A circuit breaker of up to 160 kg rolls into its cabinet on four wheels, and they must keep it on two steel rails.

Measure from the truck's side wall outward, and from the rail's top upward.

- Axle: 16 mm, centre 18 mm above the rail. It carries a bronze bush 18 mm outside and 20 mm long. The axle's head is 23 mm across and 3.3 mm thick, and must not stand out past the wheel.
- Rail: begins 6 mm from the wall.
- Width: the cabinet allows 652 mm over the wheels, and the walls are 600 mm apart, so each wheel ends 26 mm out. Leave about 1 mm at the wall.

The worst load comes as the contacts engage. They push back with 1,900 N, 395 mm above the racking screw, and tip the breaker onto its front wheels, 328 mm from the rear ones: (1,900 × 395 / 328 + 160 × 9.81 / 2) / 2 = 1.5 kN a wheel. The tipping takes 1,900 × 395 / 328 = 2.3 kN off the rear wheels, which carry only 0.8 kN of weight at 160 kg, and 120 × 9.81 / 2 = 0.6 kN at this breaker's own 120 kg, so the cabinet must hold them down with up to 2.3 − 0.6 = 1.7 kN. We use 8,000 a year.

The axle's height fixes the tread at 36 mm diameter. On the inner side, a flange 44 mm across and 4 mm thick reaches 4 mm below the rail's top and keeps the truck from wandering sideways.

I turn the wheel from C45 bar, since every face is round about one axis, and blacken it. C45 stands up to steel rails better than mild steel would.

The wheel is 25 mm wide. With 1 mm at the wall it ends 26 mm out, which makes up the 652 mm. The outer face has a recess 26 mm across and 5 mm deep, so the axle's 3.3 mm head lies inside the wheel.

That leaves an 18 mm bore 20 mm long, the full length of the bush. At 1.5 kN the bush carries 1,500 / (16 × 20) = 4.7 MPa, which is light for bronze at hand-cranked speed. The tread's outer edge is chamfered by 1.5 mm.

The model, in OpenSCAD:

```openscad
// Wheel. z runs outward along the axle from the wheel's inner face, which lies 1 mm off the truck's wall.
// WHEEL_Z is the flange's radius.

$fn = 180;

WHEEL_Z = 22;
TREAD_D = 36;
WHEEL_W = 25;
WHEEL_BORE = 18;

r = TREAD_D / 2;
bore = WHEEL_BORE / 2;

function unit(v) = v / norm(v);

// Arc points that round an outer corner of a counterclockwise outline.
function rounded(before, corner, after, radius, steps = 16) =
    let (
        a = unit(before - corner),
        b = unit(after - corner),
        half = acos(a * b) / 2,
        centre = corner + unit(a + b) * radius / sin(half),
        start = corner + a * radius / tan(half) - centre,
        from = atan2(start[1], start[0]),
        sweep = 180 - 2 * half
    )
    [for (i = [0 : steps])
        let (t = from + sweep * i / steps)
        centre + radius * [cos(t), sin(t)]];

// The outline in (radius, z), revolved.
rotate_extrude()
    polygon(concat(
        [[bore, 0.5], [bore + 0.5, 0]],
        rounded([bore + 0.5, 0], [WHEEL_Z, 0], [WHEEL_Z, 4], 0.8),
        rounded([WHEEL_Z, 0], [WHEEL_Z, 4], [r, 4.5], 1),
        [
            [r, 4.5],
            [r, WHEEL_W - 1.5],
            [r - 1.5, WHEEL_W],
            [13, WHEEL_W],
            [13, WHEEL_W - 5],
            [bore, WHEEL_W - 5]
        ]
    ));
```
